- The outer half of a control surface on a drone's right wing. It swings 30° each way.
- Datum: the hinge line, measured outward from the wing's root, and aft of it; mm.
- Hinge: a 2 carbon rod, pushed in from the root. The wing's lugs, 4 wide, hold it at 440 and 620. Only the one at 440 may locate the surface endways; the other's place may vary by 1.
- Inner half: meets this one at 362 on the hinge, on a plane that runs inboard by 29° toward the rear. There it is 20 thick at the hinge and 103 deep. A 3 pin stands out of it by 30, parallel to the hinge and 40 aft.
- Outer end: a fixed fin at 637 on the hinge, whose face runs inboard by 7.5° toward the rear. The wing is 15.6 thick at the hinge there, and the surface 82 deep.
- Load: up to 3.5 N at mid-chord, 0.17 N m, passed on to the inner half.
- Rain, −10 to 35 °C. The drone stands nose up to take off and land. Light; 200 a year.

All of the 0.17 N m leaves through the inner end, so the piece is a closed, hollow wedge, which is stiff in twist. It is powder-printed in PA12 with 0.7 mm walls.

Its nose is round about the hinge and as thick as the wing, so the gap stays the same at every angle. The nose is cut away at both lugs. At 440 the slot is 4.6 mm wide and locates the surface. At 620 it is nearly 20 mm wide: this allows for errors in the lugs' spacing, and shows the rod's end as it is threaded.

Beside each slot, 3 mm cheeks bored to 2.05 mm run on the rod. Funnels lead it in. Elsewhere the ribs stay clear of it.

The joint has a 0.75 mm end wall for glue and a 3.3 mm bore for the pin. Two more ribs, 111 mm apart, run parallel to it. Holes in them let the powder out, and each bay has a 2.5 mm drain near the trailing edge.

The part in CadQuery (millimetres):

```python
"""Right outer elevon.

The origin lies in the drone's middle plane, with y aft and z up. The left elevon is drawn toward +x, and its outer half is mirrored.
So the finished part's hinge line starts at the wing's root at x = -135, y = 290, and runs toward x = -778, y = 273, all at z = 0.
"""

import math
import cadquery as cq

WALL = 0.7
FLANGE = 0.75  # end ribs and joint flanges
GLUE = 0.1  # bond line
PLAY = 0.3  # a printed bore is so much wider than its rod
FAR = 1000  # beyond every piece
ROOT = 135
TIP = 778
TIP_Y, TIP_TOE = 215, 6  # the tip's seam passes TIP here, and runs inward toward the rear
ROOT_LEAD, LEAD_SWEEP, LEAD_CURVE = -7, 14, 88  # the leading edge falls back along a parabola
ROOT_TRAIL, TIP_TRAIL = 425, 355
THICKNESS, CAMBER, REFLEX = 0.1, 0.01, 0.68  # of the chord; the camber line crosses the chord at the hinge
TRAIL_THICK = 1.2
BAY_X = 55.6
TIP_PLANE = cq.Plane(
    origin=(TIP, TIP_Y, 0),
    xDir=(0, 0, 1),
    normal=(math.cos(math.radians(TIP_TOE)), math.sin(math.radians(TIP_TOE)), 0),
)
HINGE_ROOT, HINGE_TIP = 290, 273
END_GAP, ELEVON_SHORT = 2, 5  # at its ends; its root corner stays so far ahead of the root chord's end
ELEVON_SEAM, ELEVON_SLANT = 362, 29  # along the hinge from the root; degrees from the chord
SLEEVE_WALL = 0.8
PIN_D, JOINER_L, JOINER_AFT = 3, 60, 40
HINGE = cq.Plane(origin=(ROOT, HINGE_ROOT, 0), xDir=(TIP - ROOT, HINGE_TIP - HINGE_ROOT, 0), normal=(0, 0, 1))
HINGE_L, HINGE_ROD, ROD_GRIP = TIP - ROOT, 2, 8  # the rod's end stands out of the wing's root, into a socket in the pod
KNUCKLES = (17, 178, 326, 440, 620)
KNUCKLE_W = 4
KNUCKLE_PLAY, KNUCKLE_SIGHT, THRUST_KNUCKLE = 1.3, 13, KNUCKLES[3]  # on each side; the rod shows here as it is threaded; only this knuckle locates the elevon
HINGE_BORE, RIB_PASS = 2.05, 7  # reamed; the ribs stay clear of the rod
CHEEK_D, CHEEK_L, FUNNEL_D, FUNNEL_L = 7.6, 3, 6, 3  # the elevon's bearing on each side of a knuckle; a funnel leads the rod in
KEEPER_D = 6
KEEPER_L = 4
ELEVON_RIB_STEP = 2 * BAY_X
SERVO_ALONG = 268
ARM_AT = 12.5
HORN_T = 2.4
HORN_ALONG = SERVO_ALONG + ARM_AT + HORN_T / 2
HORN_TAB = (6, 26)
JOINER_ALONG = ELEVON_SEAM - JOINER_AFT * math.tan(math.radians(ELEVON_SLANT))


def foil(t, chord, thick, camber):
    """Aft and up from the leading edge, for t from -1 (trailing edge, below) through 0 to 1 (above)."""
    u = t * t
    half = 1.45 * thick * t * (1 - u) * (1 - 0.35 * u) + TRAIL_THICK / 2 * t * u
    return cq.Vector(0, u * chord, half + 12 * camber * u * (1 - u) * (REFLEX - u))


def wing_station(x):
    """The leading point and the section's chord, thickness and camber."""
    s = (x - ROOT) / (TIP - ROOT)
    lead = ROOT_LEAD + LEAD_SWEEP * s + LEAD_CURVE * s * s
    chord = ROOT_TRAIL + (TIP_TRAIL - ROOT_TRAIL) * s - lead
    return cq.Vector(x, lead, 0), (chord, THICKNESS * chord, CAMBER * chord)


def wing_heights(x, y):
    """The lower and the upper skin's z."""
    lead, shape = wing_station(x)
    t = math.sqrt(max(y - lead.y, 0) / shape[0])
    return foil(-t, *shape).z, foil(t, *shape).z


def block(plane, x=(-FAR, FAR), y=(-FAR, FAR), z=(-FAR, FAR)):
    box = cq.Solid.makeBox(x[1] - x[0], y[1] - y[0], z[1] - z[0], cq.Vector(x[0], y[0], z[0]))
    return box.moved(plane.location)


def rod(d, start, end):
    along = end - start
    return cq.Solid.makeCylinder(d / 2, along.Length, start, along)


def cut_all(body, tools):
    return body.cut(cq.Workplane("XY").newObject(tools))


def nose_radius(along):
    """The elevon's nose is as thick as the wing at the hinge."""
    root, tip = (wing_heights(x, y) for x, y in ((ROOT, HINGE_ROOT), (TIP, HINGE_TIP)))
    return ((root[1] - root[0]) * (1 - along / HINGE_L) + (tip[1] - tip[0]) * along / HINGE_L) / 2


def elevon_chord(along):
    return (ROOT_TRAIL - ELEVON_SHORT - HINGE_ROOT) * (1 - along / HINGE_L) + (TIP_TRAIL - HINGE_TIP) * along / HINGE_L


def elevon_body(inset=0):
    """A wedge with a round nose about the hinge."""
    sections = []
    for along in (-10, HINGE_L + 10):
        chord = elevon_chord(along)
        r, edge = nose_radius(along), TRAIL_THICK / 2
        slope = math.asin((r - edge) / chord)
        r, chord, edge = r - inset, chord - inset / 2 / math.sin(slope), edge - inset / 2
        aft, up = r * math.sin(slope), r * math.cos(slope)
        sections.append(
            cq.Workplane(cq.Plane(origin=on_hinge(along), xDir=HINGE.yDir, normal=HINGE.xDir))
            .moveTo(aft, up)
            .threePointArc((-r, 0), (aft, -up))
            .lineTo(chord, -edge)
            .lineTo(chord, edge)
            .close()
            .val()
        )
    return cq.Workplane(obj=cq.Solid.makeLoft(sections, True))


def on_hinge(along, aft=0, z=0):
    return HINGE.toWorldCoords((along, aft, z))


def funnel(d, mouth, throat):
    """Leads the hinge rod into a reamed bore."""
    return cq.Solid.makeCone(d / 2, HINGE_ROD / 2 - 0.1, throat - mouth, on_hinge(mouth), HINGE.xDir)


def elevon_rib(along):
    """The slanted plane of a rib, facing the tip."""
    slant = math.radians(ELEVON_SLANT)
    return cq.Plane(
        origin=on_hinge(along),
        xDir=(0, 0, 1),
        normal=HINGE.xDir * math.cos(slant) + HINGE.yDir * math.sin(slant),
    )


def beyond_elevon(gap):
    return [block(cq.Plane.XY(), x=(-FAR, ROOT + gap)), block(TIP_PLANE, z=(-gap, FAR))]


def knuckle_slot(along):
    """Where the elevon's nose is cut away for a knuckle and, at the root, the rod's collar."""
    if along == THRUST_KNUCKLE:
        return along - KNUCKLE_W / 2 - PLAY, along + KNUCKLE_W / 2 + PLAY
    half = KNUCKLE_W / 2 + KNUCKLE_PLAY
    return along - half - KNUCKLE_SIGHT, along + half + (KEEPER_L if along == KNUCKLES[0] else 0)


def whole_elevon():
    slots = [knuckle_slot(along) for along in KNUCKLES]
    ribs = {k: ELEVON_SEAM + k * ELEVON_RIB_STEP for k in range(-2, 3)}
    tab, swing = (HORN_T + PLAY) / 2, KEEPER_D + 2 * PLAY
    on_axis = lambda d, first, last: rod(d, on_hinge(first), on_hinge(last))
    joiner = [on_hinge(JOINER_ALONG + way * (JOINER_L / 2 + PLAY), JOINER_AFT) for way in (-1, 1)]
    corners = [END_GAP + 1, *(a + 4 - elevon_chord(a) * math.tan(math.radians(ELEVON_SLANT)) for a in ribs.values())]

    room = elevon_body(WALL)
    room = cut_all(room, beyond_elevon(END_GAP + FLANGE))
    room = cut_all(room, [block(elevon_rib(a), z=(-WALL / 2, WALL / 2) if k else (-FLANGE, FLANGE)) for k, a in ribs.items()])
    room = cut_all(room, [block(HINGE, (a - 1, b + 1), (-20, 1 + FLANGE)) for a, b in slots])
    room = cut_all(room, [on_axis(swing + 2 * FLANGE, a - 1, b + 1) for a, b in slots])
    room = cut_all(room, [on_axis(CHEEK_D, a - CHEEK_L - FUNNEL_L, b + CHEEK_L) for a, b in slots])  # cheeks that run on the rod
    room = room.cut(block(HINGE, (HORN_ALONG - tab - 1, HORN_ALONG + tab + 1), (HORN_TAB[0] - 1.5, HORN_TAB[1] + 1.5)))
    room = room.cut(rod(PIN_D + PLAY + 2 * SLEEVE_WALL, joiner[0] - HINGE.xDir, joiner[1] + HINGE.xDir))

    elevon = elevon_body()
    elevon = cut_all(elevon, beyond_elevon(END_GAP))
    elevon = elevon.cut(room)
    elevon = cut_all(elevon, [block(HINGE, slot, (-20, 1)) for slot in slots])
    elevon = cut_all(elevon, [on_axis(swing, *slot) for slot in slots])
    elevon = cut_all(elevon, [on_axis(HINGE_BORE, 0, HINGE_L), rod(PIN_D + PLAY, *joiner)])
    elevon = cut_all(elevon, [on_axis(RIB_PASS, a - 4, a + 4) for a in (*ribs.values(), HINGE_L - ROD_GRIP)])
    elevon = cut_all(
        elevon,
        [funnel(FUNNEL_D, a - CHEEK_L - FUNNEL_L, a - CHEEK_L) for a, _ in slots[1:]]
        + [funnel(HINGE_BORE + 1, b, b + 0.6) for _, b in slots],
    )
    elevon = elevon.cut(
        block(HINGE, (HORN_ALONG - tab, HORN_ALONG + tab), (HORN_TAB[0] - 2 * GLUE, HORN_TAB[1] + 2 * GLUE), (-20, 2 * GLUE))
    )
    ways_out = [
        rod(d - 1.8 * k, elevon_rib(a).toWorldCoords((0, -aft, -1)), elevon_rib(a).toWorldCoords((0, -aft, 1)))
        for k, a in ribs.items()
        for d, aft in ((13, 14), (10, 33), (6, 58))
    ]  # lightening holes
    elevon = cut_all(
        elevon,
        ways_out
        + [rod(d, on_hinge(a - 6, aft), on_hinge(a + 6, aft)) for a, d, aft in ((0, 13, 14), (0, 11, 33), (HINGE_L - 10, 7, 14))],
    )
    # each bay drains at its lowest corner
    return cut_all(elevon, [rod(2.5, on_hinge(a, elevon_chord(a) - 8, -5), on_hinge(a, elevon_chord(a) - 8)) for a in corners])


left_outer_elevon = whole_elevon().intersect(cq.Workplane(obj=block(elevon_rib(ELEVON_SEAM), z=(0, FAR))))

result = left_outer_elevon.mirror("YZ")
```
